A holding brake's coil is wound on this spool, which then goes into a ring-shaped slot in a steel body and is potted.
- Slot: 80 mm inside, 124 outside, 15.5 deep. At least 1 mm of resin must cover the spool.
- Winding: 645 turns of 0.52 mm enamelled wire, 24 V.
- It must insulate the wire from the steel on the inside and at both ends.
- The coil reaches 120 °C or more, and the plastic must be flame-retardant.
- Nothing may stand out beyond the spool's circle and scrape the slot.
- 4,000 a year.

Copper needs 645 x 0.212 = 137 mm², so the walls must be thin. Glass-filled PBT in a V0 grade moulds at 1.3 mm and stands the heat.

The spool is 14 long, 80.6 in the bore and 123.4 outside, with 0.3 of play on each side of the slot. It leaves 1.5 mm above for resin. The winding space is about 11 by 18.7 mm, so copper fills two thirds of it, which asks for neat layers.

Two slides form the space between the cheeks. The cheeks therefore thicken from 1.3 at the rim to 1.65 at the root, which lets the slides draw. The bore tapers by 0.35 along its length for the core. Corners under the wire have a 0.6 radius.

The gate would leave a stub on the rim. A flat 1 mm deep across both cheeks keeps it inside the circle, and the winding stops at that depth.

CAD program (FreeCAD, mm):

```python
"""Brake spool."""

import math

import FreeCAD as App
import Part
from FreeCAD import Vector

WINDOW_IN = 80
WINDOW_OUT = 124
SPOOL_L, SPOOL_WALL, SPOOL_PLAY = 14, 1.3, 0.3
GATE_FLAT = 1  # on the spool's cheeks, so that the gate's vestige stays inside their circle; the winding ends under it


def section(points):
    """Half section of a round piece, from (r, z) or (r, z, fillet radius)."""
    corners = [Vector(point[0], 0, point[1]) for point in points]
    bends = []
    for i, point in enumerate(points):
        corner = corners[i]
        if len(point) == 3:
            radius = point[2]
            back = (corners[i - 1] - corner).normalize()
            ahead = (corners[(i + 1) % len(corners)] - corner).normalize()
            angle = back.getAngle(ahead) / 2
            start = corner + back * (radius / math.tan(angle))
            middle = corner + (back + ahead).normalize() * (radius / math.sin(angle) - radius)
            end = corner + ahead * (radius / math.tan(angle))
            bends.append((start, middle, end))
        else:
            bends.append((corner,))
    edges = []
    for i, bend in enumerate(bends):
        edges.append(Part.LineSegment(bends[i - 1][-1], bend[0]).toShape())
        if len(bend) == 3:
            edges.append(Part.Arc(*bend).toShape())
    return Part.Face(Part.Wire(edges))


SPOOL_IN_R, SPOOL_OUT_R = WINDOW_IN / 2 + SPOOL_PLAY, WINDOW_OUT / 2 - SPOOL_PLAY
SPOOL_TAPER, WINDING_R = 0.35, SPOOL_OUT_R - GATE_FLAT
WINDING = [(SPOOL_IN_R + SPOOL_WALL + SPOOL_TAPER, SPOOL_WALL + SPOOL_TAPER, 0.6), (SPOOL_OUT_R, SPOOL_WALL),
           (SPOOL_OUT_R, SPOOL_L - SPOOL_WALL), (SPOOL_IN_R + SPOOL_WALL + SPOOL_TAPER, SPOOL_L - SPOOL_WALL - SPOOL_TAPER, 0.6)]

spool = section([(SPOOL_IN_R + SPOOL_TAPER, 0), (SPOOL_OUT_R, 0), *WINDING[1::-1], *WINDING[:1:-1], (SPOOL_OUT_R, SPOOL_L), (SPOOL_IN_R, SPOOL_L)])
spool = spool.revolve(Vector(0, 0, 0), Vector(0, 0, 1), 360)
spool = spool.cut(Part.makeBox(2 * SPOOL_OUT_R, 2 * GATE_FLAT, SPOOL_L + 2, Vector(-SPOOL_OUT_R, -WINDING_R - 2 * GATE_FLAT, -1)))

result = spool
Part.show(result)
```
